- Carries a steadied camera in front of a drone's nose, on rubber.
- Datum: the camera's upright pan axis, 17 mm above the plate that hangs from this part.
- The body offers four upright seats with M3 threads, 58.7 mm behind the axis, at 18 mm to either side, 13 and 27 mm below the datum.
- Four silicone dampers button into 13 mm holes in a 3 mm sheet, at 33 mm to either side and 28 mm fore and aft. They need 14 mm between sheet and plate.
- Two 6 mm pins rise from the plate 35 mm to either side. They must move 2 mm sideways, yet their 15 mm washers must catch the camera if a damper tears.
- The connector's four screws, 22 mm from the axis, are driven from above.
- Hanging load 0.93 kg, three times that on landing; rotor shake at 50 Hz.
- Outdoors. 10,000 a year.

The load is small: 27 N at 58.7 mm is 1.6 N m, or about 57 N in each upper screw, 14 mm above the lower seats. Stiffness matters more, since a soft arm would add its own sway to that of the dampers. So the part is a ribbed shell, die-cast in A380.

The top is 3 mm thick, as the dampers need, with a skirt 8 mm deep round its edge. At the back it turns down into a flange about 5 mm thick, with four 3.4 mm holes. Two gussets below and an arched rib above tie the top to the flange, where the bending is greatest.

A 52 x 54 mm opening round the pan axis clears a screwdriver on all four connector screws and saves weight.

The catch holes are 11 mm wide. That leaves the 6 mm pins 2.5 mm of play all round, and still stops the 15 mm washers. The flange's back is formed flat by a slide, so only the screw holes are drilled.

The model, in CadQuery:

```python
"""Nose bracket."""

import math
import cadquery as cq

NOSE = -127
FLANGE_T = 5
PAN_Y = -186
BRACKET_Z, BRACKET_T, BRACKET_NOSE = 294, 3, -41
BRACKET_BACK = NOSE - 0.3
BRACKET_HOLES = [(x, z) for x in (-18, 18) for z in (267, 281)]
DAMPERS = [(x, y) for x in (-33, 33) for y in (-28, 28)]
DAMPER_NECK = 13
CATCHES = [(-35, 0), (35, 0)]
CATCH_HOLE = 11


def sin(degrees):
    return math.sin(math.radians(degrees))


def drafted(*sections):
    """A solid with straight, drafted sides between its sections."""
    return cq.Workplane("XY").placeSketch(*sections).loft(ruled=True)


def plan(z, half, y0, y1, radius, x=0):
    sketch = cq.Sketch().rect(2 * half, y1 - y0)
    if radius:
        sketch = sketch.vertices().fillet(radius).reset()
    return sketch.moved(cq.Location((x, (y0 + y1) / 2, z)))


SIDES = (1, -1)


def arc_band(z, half_chord, y_end, y_top, width):
    """A round-ended slot along an arc through (0, y_top) and (+-half_chord, y_end)."""
    rise = y_top - y_end
    radius = (half_chord**2 + rise**2) / (2 * rise)
    centre = y_top - radius
    ux, uy = half_chord / radius, (y_end - centre) / radius
    h = width / 2
    outer, inner = radius + h, radius - h
    out_x, out_y = outer * ux, centre + outer * uy
    in_x, in_y = inner * ux, centre + inner * uy
    tip_x, tip_y = half_chord + h * uy, y_end - h * ux
    return (
        cq.Sketch()
        .arc((-out_x, out_y), (0, y_top + h), (out_x, out_y))
        .arc((out_x, out_y), (tip_x, tip_y), (in_x, in_y))
        .arc((in_x, in_y), (0, y_top - h), (-in_x, in_y))
        .arc((-in_x, in_y), (-tip_x, tip_y), (-out_x, out_y))
        .assemble()
        .moved(cq.Location((0, 0, z)))
    )


def bracket_plan(z, inset):
    back = BRACKET_BACK - PAN_Y
    half = [(36 - inset, back + 6), (45 - inset, 30), (45 - inset, inset + BRACKET_NOSE)]
    corners = half + [(-x, y) for x, y in reversed(half)]
    return (
        cq.Sketch()
        .polygon(corners + corners[:1])
        .vertices(">>Y[1]")
        .fillet(20 - inset)
        .reset()
        .vertices(">Y")
        .fillet(1)
        .reset()
        .vertices("<Y")
        .fillet(14 - inset)
        .reset()
        .moved(cq.Location((0, 0, z)))
    )


def bracket_flange(z):
    """The flange's thickness, with its draft."""
    return FLANGE_T + z * sin(1)


def holes(body, d, spots, depth, end_d):
    """Drafted holes, down from the top face."""
    for x, y in spots:
        body = body.cut(
            cq.Workplane(obj=cq.Solid.makeCone(d / 2, end_d / 2, depth, cq.Vector(x, y, 0), cq.Vector(0, 0, -1)))
        )
    return body


def nose_bracket_casting():
    """The origin is on the pan axis, in the top face."""
    back = BRACKET_BACK - PAN_Y
    bracket = drafted(bracket_plan(-8, 0.3), bracket_plan(0, 0))
    bracket = bracket.cut(drafted(bracket_plan(-8, 2.3), bracket_plan(-BRACKET_T, 2.7)))
    bracket = bracket.union(
        drafted(*(plan(z, half, back - bracket_flange(z), back + 6, 1) for z, half in ((-32, 24), (-2, 33))))
    )  # flange
    for side in SIDES:  # gussets
        bracket = bracket.union(
            drafted(
                plan(-30, 0.9, back - 6, back - 2, 0, side * 10),
                plan(-2, 1.6, back - 30, back - 2, 0, side * 10),
            )
        )
    bracket = bracket.cut(
        cq.Workplane("XY").box(200, 20, 100, centered=(True, False, True)).translate((0, back, 0))
    )
    bracket = bracket.union(
        drafted(*(arc_band(z, 37, 41, back - 6, width) for z, width in ((0, 3.6), (2.4, 2.4))))
    )  # arched rib
    bracket = bracket.cut(
        drafted(plan(-BRACKET_T - 1, 26.2, -28.2, 26.2, 14.2), plan(0, 26, -28, 26, 14))
    )
    bracket = holes(bracket, DAMPER_NECK, DAMPERS, BRACKET_T, DAMPER_NECK + 0.3)
    return holes(bracket, CATCH_HOLE, CATCHES, BRACKET_T, CATCH_HOLE + 0.3)


BRACKET_SCREWS = [(x, z - BRACKET_Z) for x, z in BRACKET_HOLES]


def make_nose_bracket():
    screws = (
        cq.Workplane("XZ", origin=(0, BRACKET_BACK - PAN_Y, 0))
        .pushPoints(BRACKET_SCREWS)
        .circle(3.4 / 2)
        .extrude(FLANGE_T + 1)
    )
    return nose_bracket_casting().cut(screws)


result = make_nose_bracket()
```
